- Inside the rear equipment box of an outdoor robot, this part holds computer, radio and network switch, 2.3 kg together.
- Datum: middle of the front wall's inner face; x left, y rearward.
- The box is 312 mm wide inside, and its side walls run 233 mm back. They end in 2 mm thick feet, turned 21 mm inward on the robot's roof. A 3 mm filter sticks to the front wall at floor level.
- M4 nuts in the roof, under the feet: x ±144, y 26.5 and 206.5.
- M4 fixing points, each unit on 3 mm lugs with 8 mm screws. Computer: x 64 and −134, y 110 and 200. Radio: x 2 and −126, y 49. Switch: x 105, y 68 and 176.
- Cables come up through a 40 mm hole at x 45, y 42. Its rubber sleeve, 40.4 mm across, stands 25 mm above the roof.
- 60 a year.

A flat plate across the two feet lets all three units be screwed down from above, without piercing the roof. The feet hold it 2 mm off the roof, and that gap sets its thickness. An 8 mm screw leaves 5 mm below a lug. In 4 mm sheet the thread is fully used and the tip stands out 1 mm, so it doesn't touch the roof.

The free span is 274 mm. With the units' 23 N at mid-span, 4 mm aluminium sags about 0.1 mm.

I cut it by laser from 5052 and tap the eight M4 threads in a jig. It measures 304 × 221 mm. That leaves 4 mm at each side, past the feet's bends, and 6 mm at the front, half of it for the filter.

Four 4.5 mm holes take the screws into the roof, and they clamp the feet as well. The cable hole is 42 mm, so its edge stands back from the sleeve in the 40 mm hole below.

The model, in build123d:

```python
"""Box tray. y = 0 lies 93 mm in front of the front wall's inner face, and z = 0 on top of the roof."""

from build123d import *

SKIN = 2
CABLE_HOLE = 40
BOX_X = 158
BOX_Y = (93, 326)
BOX_SCREWS, BOX_CABLE_AT, BOX_TRAY = (144, 90), (45, 135), 4
UNITS = {
    "driver": (76, 118, 34, ((0, 53), (0, -53))), "converter": (110, 80, 40, ((49, 0), (-49, 0))),
    "relay": (45, 134, 85, ((0, 61), (0, -61))), "bus": (210, 30, 36, ((99, 0), (-99, 0))), "charge": (120, 32, 30, ((54, 0), (-54, 0))),
    "contactor": (54, 82, 62, ((0, 35), (0, -35))), "breaker": (44, 68, 36, ((0, 28), (0, -28))), "battery": (70, 24, 12, ()),
    "chopper": (116, 44, 34, ((52, 0), (-52, 0))), "buffer": (126, 50, 48, ((57, 0), (-57, 0))), "brakes": (130, 32, 26, ((59, 0), (-59, 0))),
    "imu": (62, 36, 18, ((25, 0), (-25, 0))), "computer": (210, 125, 58, ((99, 45), (99, -45), (-99, 45), (-99, -45))),
    "switch": (66, 120, 28, ((0, 54), (0, -54))), "radio": (140, 68, 30, ((64, 0), (-64, 0)))}
CLEAR = {2: 2.4, 3: 3.4, 4: 4.5, 5: 5.5, 6: 6.6, 8: 9, 10: 11}
BELOW = (Align.CENTER, Align.CENTER, Align.MAX)
SIDES = (1, -1)


def corners(x, y, z=0):
    return [Pos(a * x, b * y, z) for a in SIDES for b in SIDES]


def each(frames, places):
    return [frame * place for frame in frames for place in places]


def sunk(places, depth):
    return [place * Pos(0, 0, -depth) for place in places]


def feet(unit):
    """The screws of an electrical unit, on its 3 mm lugs."""
    return [Pos(x, y, 3) for x, y in UNITS[unit][3]]


BOX_MID = sum(BOX_Y) / 2
BOX_HOLES = each([Pos(0, BOX_MID)], corners(*BOX_SCREWS, SKIN + BOX_TRAY))
BOX_UNITS = {"computer": [Pos(-35, 248, SKIN + BOX_TRAY)], "radio": [Pos(-62, 142, SKIN + BOX_TRAY)], "switch": [Pos(105, 215, SKIN + BOX_TRAY)]}


def drill(places, d, depth, above=0):
    """Holes that go in against each place's z."""
    with Locations(*sunk(places, -above)):
        Cylinder(d / 2, depth + above, align=BELOW, mode=Mode.SUBTRACT)


def block(length, width, start, end, radius=0, place=(0, 0), mode=Mode.ADD):
    """An upright block between two heights."""
    with BuildSketch(Plane.XY.offset(start)) as plan:
        with Locations(place):
            RectangleRounded(length, width, radius) if radius else Rectangle(length, width)
    extrude(plan.sketch, amount=end - start, mode=mode)


def unit_screws(units):
    return [p for unit, places in units.items() for p in each(places, feet(unit))]


with BuildPart() as tray:
    block(2 * BOX_X - 12, BOX_Y[1] - BOX_Y[0] - 12, SKIN, SKIN + BOX_TRAY, 6, (0, BOX_MID))
    drill(BOX_HOLES, CLEAR[4], BOX_TRAY)
    drill(sunk(unit_screws(BOX_UNITS), 3), 4, BOX_TRAY)
    drill([Pos(*BOX_CABLE_AT, SKIN + BOX_TRAY)], CABLE_HOLE + 2, BOX_TRAY)

result = tray.part
```
